Cameras and other payloads of up to 2 kg go on and off a drone's nose by hand, dropped on from above, and this is the fixed half of that joint. From the foot of the nose's flat front face, on its middle line, the face has M3 threads 6 mm to each side, 9 and 26 mm up, and the payload's carrying plate, 5 mm thick, comes to rest 33 mm up; an M4 thumb screw, 12 mm long, goes down through it 13 mm to the right and 5 mm ahead of the face. At 2.5 g the payload pulls down with 50 N, 127 mm ahead of the face. A socket leaves 28 mm to each side for both halves; outdoors, 120 a year.

The load is 50 N x 127 mm = 6.4 N m, and it tips the payload forward. A plain hook would let it rock, so I use an upright dovetail, which holds forward and sideways and slides on from above.

The dovetail is 30 mm high and 10 mm deep. It is 32 mm wide at the nose, and its 60-degree flanks widen it to about 40 mm, measured over the 2.5 mm corner radii. That leaves room beside it for the other half.

Four M3 screws hold it to the nose. If it tips about its lower edge, each upper screw sees about 130 N. Their heads lie 7 mm deep, on a 3 mm floor, so the payload slides past them.

The thumb screw finds an M4 thread, 10 mm deep, in the top. A 1 mm chamfer there guides the payload on. Wear and threads call for metal: it is milled from 6061-T6 and anodised.

CAD program (build123d, mm):

```python
"""Payload shoe."""

import math
from functools import cache
from build123d import *

NOSE_Y = -206
BULGE = 6


def both(points):
    """Each point, and its mirror image on the right side."""
    return [(side * x, *rest) for x, *rest in points for side in (1, -1)]


YOKE_Z = (88, 138)
YOKE_RAIL = 5
SHOE_Y, SHOE_T, SHOE_HALF, SHOE_Z, SHOE_ANGLE, SHOE_LEAD = NOSE_Y - BULGE, 10, 16, (103, YOKE_Z[1] - YOKE_RAIL), 60, 1  # dovetail
SHOE_SCREWS, SHOE_FLOOR = both([(6, 109), (6, 126)]), 3  # x and z
THUMB_AT, THUMB_L = (-13, SHOE_Y - SHOE_T / 2), 12
CLEAR = {2: 2.4, 2.5: 2.9, 3: 3.4, 4: 4.5, 6: 6.5}
PITCH = {2: 0.4, 2.5: 0.45, 3: 0.5, 4: 0.7, 6: 1, 8: 1.25}
UNDER = (Align.CENTER, Align.CENTER, Align.MAX)
UP = (0, 0, 1)
FORE = (0, -1, 0)


def facing(point, way):
    """A place whose z axis points this way."""
    return Plane(point, z_dir=way).location


def level(points, z, way=UP):
    return [facing((x, y, z), way) for x, y in points]


def across(points, y, way):
    return [facing((x, y, z), way) for x, z in points]


def outline(corners):
    """A polygon of corners (x, y, radius)."""
    area = sum(a[0] * b[1] - a[1] * b[0] for a, b in zip(corners, corners[1:] + corners[:1]))
    with BuildSketch() as sketch:
        Polygon(*[corner[:2] for corner in (corners if area > 0 else corners[::-1])], align=None)
        for x, y, radius in corners:
            if radius:
                fillet(sketch.vertices().sort_by_distance((x, y, 0))[0], radius)
    return sketch.sketch


def about_y(half):
    return half + [(-x, y, r) for x, y, r in half[::-1]]


def holes(places, diameter, depth):
    """Holes into the part being built, from places that face out of it."""
    with Locations(*places):
        Cylinder(diameter / 2, depth, align=UNDER, mode=Mode.SUBTRACT)


def tapped_holes(places, size, depth):
    """A blind thread, with the tap drill running on past it."""
    holes(places, size, depth)
    holes(places, size - PITCH[size], depth + 4 * PITCH[size])


def shoe_section(grow=0):
    """The dovetail in plan, from the nose's face."""
    wide = SHOE_HALF + SHOE_T / math.tan(math.radians(SHOE_ANGLE))
    plan = outline(about_y([(SHOE_HALF, 0, 0), (wide, -SHOE_T, 2.5)]))
    return offset(plan, grow, kind=Kind.INTERSECTION, mode=Mode.PRIVATE) if grow else plan


@cache
def make_payload_shoe():
    """Drawn from its own foot, 3 mm above the foot of the nose's face; the face is y = 0, forward is -y and right is -x.
    The constants in y and z count from the aircraft's origin, 212 mm behind the face and 100 mm below its foot."""
    low, high = SHOE_Z
    with BuildPart() as shoe:
        extrude(shoe_section(), high - low)
        chamfer(shoe.edges().group_by(Axis.Z)[-1].filter_by(lambda edge: edge.center().Y < -1), SHOE_LEAD)
        places = across([(x, z - low) for x, z in SHOE_SCREWS], -SHOE_T, FORE)
        holes(places, CLEAR[3], SHOE_T)
        holes(places, 6, SHOE_T - SHOE_FLOOR)
        tapped_holes(level([(THUMB_AT[0], THUMB_AT[1] - SHOE_Y)], high - low), 4, THUMB_L - 2)
    return shoe.part


result = make_payload_shoe()
```
